Stones thrown up by the tyres can reach the open motors and encoders inside a rover. Close the underside of its body. The datum is the middle of the body, at the underside of the beams.

- Two cross beams, 20 mm square, run across at x = ±120. Each has a slot along its underside that takes M5 nuts; these are set at y = 0 and ±77.
- Side plates stand at y = ±90, with their lower edges level with the beams' underside. They end at x = ±130.
- Nothing may hang more than 10 mm below the beams.
- The body is open at its ends and has a 5 mm gap under its lid, so splashes that get in must get out.
- It carries no load but stones, and should add little mass.
- It must come off for work on the motors.
- Quantity: 20 a year.

This is a guard, so I keep it thin and flat: 1 mm 5052 aluminium, laser cut, about 0.12 kg. The same sheet in stainless would weigh nearly three times as much.

It measures 260 x 179 mm. That matches the side plates' length and leaves 0.5 mm inside each plate's face, so no edge sticks out sideways. Six 5.5 mm holes at x = ±120 and y = 0 and ±77 meet the nuts in the beams. With low screw heads it stays within 4 mm of the beams' underside.

Four 6 mm holes at (±100, ±80), near the corners, let water out and hold back all but small grit. The corners are rounded to 2 mm. There are no folds, so the sheet lies flat against the beams and comes away with six screws.

The part in CadQuery (millimetres):

```python
"""Floor. Keeps gravel off the motors and encoders.

Origin in the middle of its own underside; its top, at z = 1, lies against the beams' underside.
"""

import cadquery as cq

SIDES = (-1, 1)
M5_CLEAR = 5.5
GRID = 20
COLUMNS = 13
PLATE_L = COLUMNS * GRID
PLATE_R = 2
END_X = (PLATE_L - GRID) / 2
BEAM_L = 180
FLOOR_T, FLOOR_PLAY, DRAIN_D, DRAIN_PITCH = 1, 0.5, 6, (200, 160)
LID_SCREW_Y = 77
LID_SCREWS = [(e * END_X, k * LID_SCREW_Y) for e in SIDES for k in (-1, 0, 1)]

floor = (
    cq.Workplane("XY")
    .rect(PLATE_L, BEAM_L - 2 * FLOOR_PLAY)
    .extrude(FLOOR_T)
    .edges("|Z")
    .fillet(PLATE_R)
)
screw_holes = cq.Workplane("XY").pushPoints(LID_SCREWS).circle(M5_CLEAR / 2).extrude(FLOOR_T)
drains = cq.Workplane("XY").rarray(*DRAIN_PITCH, 2, 2).circle(DRAIN_D / 2).extrude(FLOOR_T)

result = floor.cut(screw_holes).cut(drains)
```
